We need the piece that holds a belt drive's idler and lets two screws draw the belt tight. Each machine has two such drives: 600 a year.

Datum: the idler's axis, upright, and the rail seat (z 0). The end plate's inner face is 26 mm behind the axis.

- Idler: 26 mm across its flanges, 13.4 high, its middle at z 5, with a 0.5 shim at each end.
- Axle: a 5 mm dowel pin, 22 long. It is pressed through both bearings with up to 5.2 kN, which this piece must back through the lower shim (5.1 x 8 mm).
- Tension screws: M4, 50 mm to either side, z 7.5, pulling toward the end plate.
- The bed has a notch 24.2 wide, open below to z -6. Beside it the bed lies at z 0 or lower; from 41.5 mm to either side outward, shoulders stand up to z 3.
- Buffer posts cross above at 34 mm to either side; their lowest edge is at z 13.5.

The belt pulls the idler with 260 N. Under a cover, dry.

Pull on the ears and the press force on the axle decide this piece. It is milled from a block of 6061-T6, ears first, then the prongs, whose bores are reamed in line.

The body is 24 mm wide, to slide in the bed's notch. The ears start at z 3.1, just over the shoulders, and stop at z 12, below the buffer posts. That leaves 8.9 mm of height and, with a 6 mm web, the section to check: 130 N x 38 mm / (8.9 x 36 / 6) = 93 MPa, against a yield of about 240. The inner corners have 3.5 mm radii. The M4 threads run through the full 6 mm.

The prongs stand 14.4 mm apart, which is idler plus two shims. Each is 3.8 mm thick. During pressing the lower one lies on an anvil, and the shim bears on it with 5,200 N / 30 mm² = 173 MPa, still below yield. The prongs end 7 mm past the axis, which leaves 4.5 mm of metal in front of the axle's bore.

The part in build123d (millimetres):

```python
"""Y idler fork."""

from build123d import *

UP = (0, 0, 1)
RIGHT = (1, 0, 0)
LEFT = (-1, 0, 0)
BACK = (0, 1, 0)


def both(size):
    return (-size, size)


def grid(xs, ys, zs):
    """Every point that the given coordinates make; each is a number or several."""
    xs, ys, zs = (v if hasattr(v, "__iter__") else (v,) for v in (xs, ys, zs))
    return [(x, y, z) for x in xs for y in ys for z in zs]


DOWEL = 5
LEAD_IN = 0.3
BED_T = 6
SHOULDER_H = 3
BELT_W = 10
PULLEY_W = 13.4
BELT_Z = BELT_W / 2
FORK_HALF = 12
FORK_BACK = -20
FORK_WEB = 6
FORK_NOSE = 7
FORK_TOP = 16
SHIM_T = 0.5
EAR_TOP = 12
FORK_GAP = PULLEY_W + 2 * SHIM_T
Y_PULL_Y = 50
PULL_Z = 7.5


def block(x, y, z, mode=Mode.ADD):
    """A box between two values on each axis."""
    with Locations(tuple(sum(v) / 2 for v in (x, y, z))):
        Box(*(abs(v[1] - v[0]) for v in (x, y, z)), mode=mode)


def aim(point, normal, x_dir=None):
    return Plane(origin=point, x_dir=x_dir or (BACK if normal[0] else RIGHT), z_dir=normal).location


def boss(points, normal, d, high, mode=Mode.ADD):
    """Cylinders that rise from the points along the normal, or sink if high is negative."""
    with Locations(*[aim(p, normal) * Pos(0, 0, high / 2) for p in points]):
        Cylinder(d / 2, abs(high), mode=mode)


def drilled(points, normal, d, deep):
    boss(points, normal, d, -deep, Mode.SUBTRACT)


def coned(points, normal, d, mouth, deep):
    drilled(points, normal, d, deep)
    with Locations(*[aim(p, normal) for p in points]):
        Cone(d / 2, mouth / 2, (mouth - d) / 2, align=(Align.CENTER, Align.CENTER, Align.MAX), mode=Mode.SUBTRACT)


def reamed(points, normal, d, deep):
    """An H7 hole with a lead-in."""
    coned(points, normal, d, d + 2 * LEAD_IN, deep)


def outline(points):
    """A polygon; a point's third number is the radius of its corner."""
    with BuildSketch() as sketch:
        Polygon(*[p[:2] for p in points], align=None)
        for x, y, *radius in points:
            if radius and radius[0]:
                fillet(sketch.vertices().sort_by_distance((x, y, 0))[0], radius[0])
    return sketch.sketch


def symmetric(half):
    return outline(half + [(-p[0], *p[1:]) for p in reversed(half)])


def prism(sketch, start, end, plane=Plane.XY, mode=Mode.ADD):
    extrude(plane.offset(start) * sketch, end - start, dir=plane.z_dir, mode=mode)


pull = Y_PULL_Y

with BuildPart() as part:
    prism(symmetric([(FORK_HALF, -BED_T), (FORK_HALF, SHOULDER_H + 0.1, 3.5), (pull + 5, SHOULDER_H + 0.1), (pull + 5, EAR_TOP),
                     (FORK_HALF, EAR_TOP, 3.5), (FORK_HALF, FORK_TOP)]), FORK_BACK, FORK_BACK + FORK_WEB, Plane.YZ)
    for z in ((-BED_T, BELT_Z - FORK_GAP / 2), (BELT_Z + FORK_GAP / 2, FORK_TOP)):
        block((FORK_BACK, FORK_NOSE), both(FORK_HALF), z)
    reamed([(0, 0, FORK_TOP)], UP, DOWEL, FORK_TOP + BED_T)
    drilled(grid(FORK_BACK, both(pull), PULL_Z), LEFT, 4, FORK_WEB)

result = part.part
```
